- Top of a toy robot's wheeled board; the figure stands on it. 100,000 a year.
- Datum: middle of the board at its joint with the lower shell; y runs backward, z up.
- Lower shell: 136 mm wide, from y −40 to 46. Six posts at (±28, −24), (±59.5, −26) and (±46, 35) have seats 4.6 mm wide and 1.7 mm deep; 2.6 × 8 screws come from below.
- Figure: soles at z 13.5. Pegs 5.5 mm thick and 7 mm long at (±36, −9) and (±36, 21) take screws from below. Lamp plugs 5 mm across pass at (29, 9).
- Fenders: T-rails at y ±25 rise to z 8.9, web 2.4 mm, head 5.4 mm, inner face at x ±63.9. They must not tilt outward.
- Gearbox: its top at z 9.8, round (0, −19), is pushed upward when the toy lands on its drive.
- Light panels: in the lower shell's front wall, from x ±18 to ±62, top edge at z −0.1, back at y −35.8. Their top edges must not be pushed in. A web in the lower shell backs each panel at x ±59.5, up to z −3.5.
- Load: 110 N down on the top.

The deck carries the figure, closes the shell and holds the fenders, so most of its shape is on the underside. It is moulded in ABS with a 1.5 mm wall, parted at the rim. Round the nose the rim is solid and about 3.5 mm thick at its foot; it may sink there, so the first shots must be looked at for that.

Each foot peg drops into a cup 7.1 mm deep with a 1.5 mm floor for the screw. Round each cup the top is thickened to 2.3 mm over 17 mm, to spread the foot's load. I estimate about 30 MPa under 110 N, still to be tested.

Six bosses end in 4.4 mm spigots that locate the lower shell. The side walls have 2.8 mm slots, flared at the mouth, that slide down over the fenders' webs, so the T-heads hook behind the wall. Ribs 1.1 mm thick box in each rail and bridge its slot.

A cross rib ends 0.2 mm above the gearbox and backs it in a hard landing. The plugs pass an 11 mm hole, and a slotted rib beside it holds their leads. At x ±29 a tooth reaches 2 mm below the joint, 0.6 mm behind each light panel, and backs its top edge at the inner end; the lower shell's web backs the outer end.

The part in FreeCAD (millimetres):

```python
"""Deck. Here z counts from the floor: the joint with the lower shell, the brief's z 0, is at z 44.5."""

import math
import FreeCAD as App
import Part
from FreeCAD import Vector

WALL = 1.5
DRAFT = 1.0  # degrees
PLAY = 0.2  # between mouldings that move or drop into each other
LEAD = 0.4  # chamfer that leads a spigot, peg or pin into its seat
FAR = 300.0
PILOT_D = 2.1
CLEAR_D = 2.9
BOSS_D = 5.5
WELL_BOSS_D = 8.0
SPIGOT_D, SPIGOT_H = 4.4, 1.6
FIGURE_Y = 9.0  # the joint between the figure's front and back halves lies this far behind the middle of the board
CLIP, CLIP_SLOT = (5.6, 1.0), (1.8, 4.0)  # width and thickness of the slotted rib for the leads, and width and depth of its slot
SOLE_Z = 58.0
SOLE_X = 36.0
SOLE_PEGS = (-18.0, 12.0)
SOLE_PEG_H = 7.0
WIRE_HOLE_X = 29.0
SPLIT_Z = 44.5
RIM_Z = 46.8
DECK_Z = SOLE_Z
BASE_X, FRONT_Y, CREASE_X, CORNER = 68.0, -38.5, 27.0, 5.0
TAIL = (43.0, 46.0)  # the back bows out round the battery cells in the lower shell
NOSE_SIDE = (14.0, -31.5)
NOSE_TIP_Y = -40.0
BROWS = (7.5, 9.0, 6.3, 0.6, 6.3, 9.0, 10.0)  # how far each side of the deck leans in, from the nose round to the back
CHINE_Z = 24.0
BLEND = 1.8  # radius between the facets of deck, base and fenders
GABLE = ((-26.4, 66.0), (26.4, 63.5))  # (y, z) of the ends of its ridge
PANEL_BACK = 2.7
PANEL_TOOTH = (29.0, 2.0, 42.5)  # x, depth and foot of the deck's rib behind the panel's upper edge
GABLE_TIE = (24.0, 32.5, 55.0)  # half width, y and underside of the rib across the gable's tail
NOSE_BRACE = 4.1  # the deck's rim is this deep where it zigzags round the nose
DECK_PAD, DECK_HOLE_D = (17.0, 2.3), 11.0  # across and thick under each foot's screw, and the hole that passes the figure's plugs
DECK_CLIP = (21.5, 52.0)  # x and foot of the slotted rib that holds their leads
BASE_SCREWS = tuple((s * x, y) for s in (1, -1) for x, y in ((28, -24), (59.5, -26), (46, 35)))
RAIL_Y, RAIL_TOP, RAIL_WEB, RAIL_W, RAIL_X = 25.0, 53.4, 2.4, 5.4, 63.9  # two T-rails on each fender hook behind the deck's side wall
RAIL_BOX = (1.1, 47.0)  # thickness and foot of the deck's ribs round each
BAY_TOP = 36.0
TURRET_Y = -19.0
GEARBOX_Z = (BAY_TOP, 54.3)
GEARBOX_LOBE = 10.9


def sin(degrees):
    return math.sin(math.radians(degrees))


def cos(degrees):
    return math.cos(math.radians(degrees))


def tan(degrees):
    return math.tan(math.radians(degrees))


def trimmed(shape, *planes):
    """What lies behind all of these planes."""
    for point, normal in planes:
        front = Part.makeBox(6 * FAR, 6 * FAR, 3 * FAR, Vector(-3 * FAR, -3 * FAR, 0))
        front.Placement = App.Placement(point, App.Rotation(Vector(0, 0, 1), normal))
        shape = shape.cut(front)
    return shape


def both_sides(half):
    """The corners of an outline that is symmetric about x = 0, from those on its right."""
    return (*half, *((-x, z) for x, z in half[::-1] if x))


def polygon(points):
    return Part.Face(Part.makePolygon([*points, points[0]]))


def post(start, end, d, taper=0.6):
    """A round post or core pin that is d across at start and widens toward end by its draft."""
    start, way = Vector(*start), Vector(*end) - Vector(*start)
    if taper:
        return Part.makeCone(d / 2, d / 2 + way.Length * tan(taper), way.Length, start, way)
    return Part.makeCylinder(d / 2, way.Length, start, way)


def cone(start, way, d0, d1, length):
    return Part.makeCone(d0 / 2, d1 / 2, length, Vector(*start), Vector(*way))


def spigot(foot, tip, d, lead=LEAD, taper=0.0):
    """A round peg with a chamfered tip."""
    way = (Vector(*tip) - Vector(*foot)).normalize()
    neck = Vector(*tip) - way * lead
    return post(neck, foot, d, taper).fuse(cone(neck, way, d, d - 1.5 * lead, lead))


def lead_in(mouth, way, d, lead=LEAD):
    """What the chamfer takes from the mouth of a hole that runs this way."""
    return cone(mouth, way, d + 2 * lead, d - 0.2, lead + 0.1)


def pilot(mouth, end, d=PILOT_D):
    """The cored hole for a screw: a little over d at its mouth, and narrowing by its draft."""
    return post(mouth, end, d + 0.06, -0.55)


def block(x0, x1, y0, y1, z0, z1):
    return Part.makeBox(x1 - x0, y1 - y0, z1 - z0, Vector(x0, y0, z0))


def other_side(shape):
    return shape.mirror(Vector(0, 0, 0), Vector(1, 0, 0))


def facet(a, b, c, inside, inset):
    """The plane through three corners, looking away from a point inside."""
    a, b, c = Vector(*a), Vector(*b), Vector(*c)
    normal = (b - a).cross(c - a).normalize()
    normal = normal * math.copysign(1, normal.dot(a - Vector(*inside)))
    return a - normal * inset, normal


RIM = (NOSE_SIDE, (CREASE_X, FRONT_Y), (BASE_X - CORNER, FRONT_Y), (BASE_X, FRONT_Y + CORNER), (BASE_X, -FRONT_Y - CORNER), (BASE_X - CORNER, -FRONT_Y), TAIL, (0, TAIL[1]))
CHINE_IN = (SPLIT_Z - CHINE_Z) * tan(DRAFT)


def sides(z0, in0, z1, ins, inset):
    """A facet along each edge of the rim on the +x side; it lies in0 inside the rim at height z0, and its one of ins at z1."""
    corners = [Vector(x, y, 0) for x, y in RIM]
    for a, b, in1 in zip(corners, corners[1:], ins):
        way = Vector(0, 0, 1).cross(b - a).normalize()
        low, high = way * in0 + Vector(0, 0, z0), way * in1 + Vector(0, 0, z1)
        yield facet(a + low, b + low, a + high, (BASE_X / 2, 0, SPLIT_Z), inset)


def deck_form(inset=0.0):
    low = SPLIT_Z - inset
    wing = trimmed(block(0, FAR, -FAR, FAR, low, DECK_Z - inset), *sides(SPLIT_Z, 0, RIM_Z, [0.1] * len(BROWS), inset), *sides(RIM_Z, 0.1, DECK_Z, BROWS, inset))
    inside, (x, y) = (0, 0, SPLIT_Z + 5), NOSE_SIDE
    (front, back), brow = [(0, *end) for end in GABLE], TAIL[1] - BROWS[-1] - 1
    gable = trimmed(block(0, 2 * x, -FAR, brow - inset, DECK_Z - 4, FAR).fuse(block(0, 2 * x, -FAR, 0, low, DECK_Z)),
                    facet(front, back, (x - 0.5, front[1] + 2.5, DECK_Z), inside, inset),
                    facet((0, NOSE_TIP_Y, SPLIT_Z), (x, y, SPLIT_Z), (0, NOSE_TIP_Y + 0.1, RIM_Z), inside, inset),
                    facet((0, NOSE_TIP_Y + 0.1, RIM_Z), (x, y + 0.1, RIM_Z), front, inside, inset),
                    facet(back, (0, brow, DECK_Z), (x, brow - 6, DECK_Z), inside, inset))
    half = wing.fuse(gable).removeSplitter()
    form = half.fuse(other_side(half)).removeSplitter()
    if not inset:
        form = form.makeFillet(BLEND, [e for e in form.Edges if abs(e.CenterOfMass.z - DECK_Z) < 0.01 and abs(e.CenterOfMass.x) > x + 1])
    return form


def upright(places, d, z0, z1, taper=0.6):
    """Posts or core pins, d across at z0."""
    return [post((x, y, z0), (x, y, z1), d, taper) for x, y in places]


def pilots(places, z0, z1, d=PILOT_D):
    return [pilot((x, y, z0), (x, y, z1), d) for x, y in places]


def rib(x0, x1, y0, y1, z0, z1, taper=0.6):
    """A block that has this plan at z0 and widens toward z1 by its draft."""
    x0, x1 = sorted((x0, x1))
    y0, y1 = sorted((y0, y1))
    grow = abs(z1 - z0) * tan(taper)
    low, high = (0, grow) if z1 > z0 else (grow, 0)
    # a wedge tapers along its y, so it is drawn lying down and then stood up
    wedge = Part.makeWedge(x0 - low, min(z0, z1), -y1 - low, -y1 - high, x0 - high,
                           x1 + low, max(z0, z1), -y0 + low, -y0 + high, x1 + high)
    return wedge.rotated(Vector(0, 0, 0), Vector(1, 0, 0), 90)


def paired(shapes):
    """These shapes and their twins on the other side; each is symmetric about its own middle in x, so its twin is a moved copy."""
    return [*shapes, *(shape.translated(Vector(-2 * shape.Solids[0].CenterOfMass.x, 0, 0)) for shape in shapes)]


FOOT_SCREWS = tuple((s * SOLE_X, FIGURE_Y + y) for s in (1, -1) for y in SOLE_PEGS)
FOOT_SEAT_Z = SOLE_Z - SOLE_PEG_H - 0.1 - WALL
GUIDE_Y = FRONT_Y + PANEL_BACK + CHINE_IN + 0.3


def spigots(places, foot, tip, d=SPIGOT_D, lead=LEAD):
    return [spigot((x, y, foot), (x, y, tip), d, lead) for x, y in places]


def rail_slots():
    """The slots in the deck's sides that go down over the fenders' rails, with their flared mouths."""
    half = RAIL_WEB / 2 + PLAY
    side = ((half + 2 * LEAD, SPLIT_Z), (half, SPLIT_Z + 3 * LEAD), (half - 0.12, RAIL_TOP + PLAY))
    slots = [polygon([Vector(RAIL_X, mid + y, z) for y, z in both_sides(side)]).extrude(Vector(BASE_X + 1 - RAIL_X, 0, 0))
             for mid in (-RAIL_Y, RAIL_Y)]
    return paired(slots)


stop = rib(-GEARBOX_LOBE, GEARBOX_LOBE, TURRET_Y - 0.5, TURRET_Y + 0.5, GEARBOX_Z[1] + PLAY, GABLE[0][1])  # it backs the gearbox when the toy lands on its drive
tie = rib(-GABLE_TIE[0], GABLE_TIE[0], GABLE_TIE[1] - WALL / 2, GABLE_TIE[1] + WALL / 2, GABLE_TIE[2], GABLE[0][1])
# the pads are turned so that the seam of the one beside the wire hole falls inside that hole
pads = [pad.rotated(Vector(x, y, 0), Vector(0, 0, 1), -120)
        for pad, (x, y) in zip(upright(FOOT_SCREWS, DECK_PAD[0], DECK_Z - DECK_PAD[1], DECK_Z), FOOT_SCREWS)]
bosses = upright(BASE_SCREWS, BOSS_D, SPLIT_Z, DECK_Z) + upright(FOOT_SCREWS, WELL_BOSS_D + 0.4, FOOT_SEAT_Z, DECK_Z)
(clip_x, clip_z), (tooth_x, tooth_depth, tooth_z) = DECK_CLIP, PANEL_TOOTH
clip = rib(clip_x - CLIP[1] / 2, clip_x + CLIP[1] / 2, FIGURE_Y - CLIP[0] / 2, FIGURE_Y + CLIP[0] / 2, clip_z, DECK_Z).cut(
    rib(clip_x - 2, clip_x + 2, FIGURE_Y - CLIP_SLOT[0] / 2, FIGURE_Y + CLIP_SLOT[0] / 2, clip_z + CLIP_SLOT[1], clip_z - 1))
tooth = rib(tooth_x - 0.5, tooth_x + 0.5, FRONT_Y, GUIDE_Y + tooth_depth, tooth_z, DECK_Z)
back, near = RAIL_X - 2 * PLAY, RAIL_Y - RAIL_W / 2 - 0.5  # ribs box each fender's rail in, and bridge its slot
boxes = [rib(back - RAIL_BOX[0], x, s * (near - RAIL_BOX[0]), s * y, RAIL_BOX[1], DECK_Z) for x, y in ((BASE_X, near), (back, -FRONT_Y)) for s in (1, -1)]
boss_x, boss_y = BASE_SCREWS[1]
boxes.append(rib(boss_x, back - 0.5, boss_y - BOSS_D / 2 + PLAY, boss_y + BOSS_D / 2 - PLAY, RAIL_BOX[1], DECK_Z))
zigzag = ((0, NOSE_TIP_Y), NOSE_SIDE, (CREASE_X, FRONT_Y))
brace_plan = both_sides((*((x, y + NOSE_BRACE) for x, y in zigzag), (SOLE_X, FRONT_Y), (SOLE_X, NOSE_TIP_Y - 2)))
brace = polygon([Vector(x, y, SPLIT_Z) for x, y in brace_plan]).extrude(Vector(0, sin(DRAFT), cos(DRAFT)) * (DECK_Z - SPLIT_Z))

cavity = deck_form(WALL).cut([stop, tie, clip, brace, *paired([tooth, *boxes]), *pads, *bosses])
deck = deck_form().cut(cavity).removeSplitter()
deck = deck.multiFuse(paired([tooth.common(block(0, FAR, GUIDE_Y, 0, tooth_z, SPLIT_Z))])).removeSplitter()
deck = deck.multiFuse(spigots(BASE_SCREWS, SPLIT_Z, SPLIT_Z - SPIGOT_H)).removeSplitter()
for x, y in BASE_SCREWS:
    deck = deck.cut(pilots([(x, y)], SPLIT_Z - SPIGOT_H, DECK_Z - (4.5 if y > 0 else 2.5)))
deck = deck.cut(upright(FOOT_SCREWS, BOSS_D + PLAY, FOOT_SEAT_Z + WALL, DECK_Z + 1))
deck = deck.cut([lead_in((x, y, DECK_Z), (0, 0, -1), BOSS_D + 2 * PLAY) for x, y in FOOT_SCREWS])
deck = deck.cut(upright(FOOT_SCREWS, CLEAR_D, SPLIT_Z, DECK_Z, 0))
deck = deck.cut(upright([(WIRE_HOLE_X, FIGURE_Y)], DECK_HOLE_D, SPLIT_Z, DECK_Z + 1, 0))
deck = deck.cut(rail_slots())

result = deck.removeSplitter()
Part.show(result)
```
